- Keeps spatter and grinding dust out of the cable hole in a robot's turntable, over a shaft seal with a 55 mm seat.
- Datum: the hole's axis on the flat deck.
- Deck threads: three M5 on a 74 mm circle, at 60°, 180° and 300° from the post's direction, with 8 mm spacer bushes that leave 3.5 mm under their collars.
- Post: an upright 40 mm wide and 5 mm thick, its face 13 mm from the axis; its foot lies on the deck and runs outward to 49 mm. The bend between them has an outside radius of 12.5 mm, so lower down the face curves away from the axis.
- A strip, 16 × 3 mm, stands against the post's inner face. An M5 button screw holds it there, 17 mm above the deck, with a head 9.5 mm across on the strip's side.
- Two looms rise 10 mm to either side of the axis; higher up they are held in clamp bores of 12.5 and 12 mm.
- Post and looms are in place before the boot is fitted.
- All turn together. 1,200 a year.

Since it goes on after post and looms, the boot has to open sideways. I mould it in chloroprene rubber, which bears weather, oil and heat reasonably, and springs back to its moulded shape once the looms are in.

It is a low hat: a crown 58 mm across and 12 mm high over the seal's seat, with a flange out to 92 mm for the screws. The crown's top and the flange are 4 mm thick, its sloping wall 4.85 mm. The bushes let the screws squeeze the flange by 0.5 mm and no further.

A gap 37.5 mm wide runs from the post's face to the rim, so the boot slides on round the post. It is 2.5 mm narrower than the post and grips its flanks; the post's foot covers the deck behind. A notch makes room for the strip.

From this gap a 1 mm slit leads to each loom's hole, 14.5 and 12.5 mm in diameter, and is shut with sealant afterwards. The holes are 2 and 0.5 mm wider than the looms' clamp bores, so with only the slits shut, dust could still get in round the looms. I therefore have a bead of the same sealant laid right round each loom, on top of the crown. Boot and looms turn together, so the bead isn't rubbed; it has to be cut, like the sealant in the slits, before the boot comes off. The bush holes are 7.6 mm, also undersize. The two-part mould parts at the sole.

CAD program (OpenSCAD, mm):

```openscad
// Cable boot.

$fn = 180;
eps = 0.01;

BRACKET_WIDE = 40;
POST_X = 13;
GUIDE_WIDE = 16;
GUIDE_THICK = 3;

BOOT_R = 46;
BOOT_CROWN_R = 29;
BOOT_HIGH = 12;
BOOT_WALL = 4;
BOOT_SLIT = 1;
BOOT_BUSH_D = 8;
BOOT_BOLT_CIRCLE = 74;
BOOT_BOLTS = [60, 180, 300];
BOOT_LOOMS = [[-10, 14.5], [10, 12.5]];  // sealant shuts the slits, and the room round each loom
BOOT_POST_WIDE = BRACKET_WIDE - 2.5;
BOOT_HOLE_D = BOOT_BUSH_D - 0.4;  // moulded under size, to grip
BOOT_FILLET = 1.5;

// Arc that rounds the corner p, on the way from a to b.
function fillet(a, p, b, radius, steps = 16) =
    let (
        u = (a - p) / norm(a - p),
        v = (b - p) / norm(b - p),
        half = acos(u * v) / 2,
        centre = p + (u + v) / norm(u + v) * radius / sin(half),
        from = p + u * radius / tan(half) - centre,
        start = atan2(from[1], from[0]),
        sweep = sign(cross(p - a, b - p)) * (180 - 2 * half)
    )
    [for (k = [0:steps]) centre + radius * [cos(start + sweep * k / steps), sin(start + sweep * k / steps)]];

module section() {
    r = BOOT_CROWN_R;
    wall = BOOT_WALL;
    high = BOOT_HIGH;

    inner_foot = [r - wall, 0];
    outer_foot = [BOOT_R, 0];
    rim = [BOOT_R - 0.5, wall];
    root = [r, wall];
    crown = [r - 2, high];
    top = [0, high];
    ceiling = [0, high - wall];
    hollow = [r - wall - 2, high - wall];

    polygon(concat(
        [inner_foot, outer_foot],
        fillet(outer_foot, rim, root, BOOT_FILLET),
        fillet(rim, root, crown, BOOT_FILLET),
        fillet(root, crown, top, BOOT_FILLET),
        [top, ceiling],
        fillet(ceiling, hollow, inner_foot, BOOT_FILLET)
    ));
}

module openings() {
    // post
    translate([POST_X, -BOOT_POST_WIDE / 2])
        square([BOOT_R - POST_X + 1, BOOT_POST_WIDE]);

    // cable guide
    translate([POST_X - GUIDE_THICK, -GUIDE_WIDE / 2])
        square([BOOT_R - POST_X + GUIDE_THICK + 1, GUIDE_WIDE]);

    // looms and their slits
    for (loom = BOOT_LOOMS)
        translate([0, loom[0]]) {
            circle(d = loom[1]);
            translate([0, -BOOT_SLIT / 2])
                square([BOOT_R, BOOT_SLIT]);
        }
}

difference() {
    rotate_extrude()
        section();

    translate([0, 0, -eps])
        linear_extrude(BOOT_HIGH + 2 * eps)
            openings();

    for (angle = BOOT_BOLTS)
        rotate([0, 0, angle])
            translate([BOOT_BOLT_CIRCLE / 2, 0, -eps])
                cylinder(d = BOOT_HOLE_D, h = BOOT_WALL + 2 * eps);
}
```
